- Job: a charging contact on the nose of a robotic mower. It lies along the upper edge of a plastic block; one sits on the left edge and one on the right.
- Datum: the edge where the block's flat roof meets its side face, at mid-length.
- The station's sprung contact presses on the side face, up to 6 mm below the roof, anywhere along 55 mm. It wipes along at every docking.
- Current: 1.3 A at 28 V, in the open, wet or dry.
- Block: 3.4 mm wall. Its upper edge is bevelled by 0.8 mm, and the side face leans out by 1.5° from there down. Two slots of 6.5 × 0.9 mm go through the roof, 8.4 mm in from the top of the side face and 20 mm each side of the middle. Their mouths widen to 7.9 × 2.4 mm at the roof, over a depth of 0.8 mm, to clear a bend. Adhesive will seal them.
- Inside, the lead ends in a standard push-on receptacle for 6.3 × 0.8 mm tabs.
- 80,000 a year, preferably with one part for both sides.

The receptacle fixes the sheet at 0.8 mm, and the same sheet then serves as contact and terminal, with nothing soldered or riveted on. Stainless 304 stays clean in rain and wears slowly under the wiping contact.

- An outer leg, 8 mm high and 66 mm long, covers the side face over the contact's whole range. The strip's top lies flat on the roof.
- Two tabs, 6.3 mm wide, bend down through the slots. They reach about 11 mm below the 3.4 mm wall, enough for the receptacle, and they also locate the strip while the adhesive sets.
- Both tabs stand equally far from the middle, so the strip turned end for end fits the other edge. One die makes both sides.
- Between and beyond the tabs the inner edge is notched back, so that only the tabs are bent on that side.
- The bends have an inside radius of 0.8 mm, one sheet thickness.
- Both tabs have the usual hole for the receptacle's dimple, 1.8 mm across and 4.5 mm from the tip. On a plain tab only friction would hold the receptacle, on a machine that shakes. Bevels of 1 mm on the tip's corners lead the receptacle on.

A progressive die pierces, notches, bends and cuts off. Tumbling then rounds the edges that the station's contact rubs on.

The model, in CadQuery:

```python
"""Charging strip.

The origin lies on the block's roof at mid-length, in the middle of the strip's width: 3.8 in from the edge of roof and side face.
x points out of the block, y along the edge and z up.
"""

import cadquery as cq

STRIP_T, STRIP_L, STRIP_W, STRIP_DROP = 0.8, 66, 10, 8
TAB_W, TAB_L, TAB_Y = 6.3, 15, 20  # width and thickness of 6.3 x 0.8 flat plug tabs (DIN 46244)
TAB_HOLE_D, TAB_HOLE_UP, TAB_BEVEL = 1.8, 4.5, 1  # the hole for the receptacle's dimple, its height over the tip, and the tip's corners

t, half = STRIP_T, STRIP_W / 2
strip = (
    cq.Workplane("XZ")
    .moveTo(-half, t - TAB_L)
    .lineTo(-half, -t)
    .tangentArcPoint((2 * t, 2 * t))
    .lineTo(half - 2 * t, t)
    .tangentArcPoint((2 * t, -2 * t))
    .lineTo(half, t - STRIP_DROP)
    .lineTo(half - t, t - STRIP_DROP)
    .lineTo(half - t, -t)
    .tangentArcPoint((-t, t))
    .lineTo(-half + 2 * t, 0)
    .tangentArcPoint((-t, -t))
    .lineTo(-half + t, t - TAB_L)
    .close()
    .extrude(STRIP_L / 2, both=True)
)

gaps = ((-40, -TAB_Y - TAB_W / 2), (-TAB_Y + TAB_W / 2, TAB_Y - TAB_W / 2), (TAB_Y + TAB_W / 2, 40))
for a, b in gaps:
    strip = strip.cut(cq.Workplane("XY").center(-half, (a + b) / 2).rect(6 * t, b - a).extrude(60, both=True))

strip = strip.edges("|X").edges("<Z").chamfer(TAB_BEVEL)  # the corners of both tips

holes = (
    cq.Workplane("YZ", origin=(-half - t, 0, t - TAB_L + TAB_HOLE_UP))
    .pushPoints([(-TAB_Y, 0), (TAB_Y, 0)])
    .circle(TAB_HOLE_D / 2)
    .extrude(3 * t)
)

result = strip.cut(holes)
```
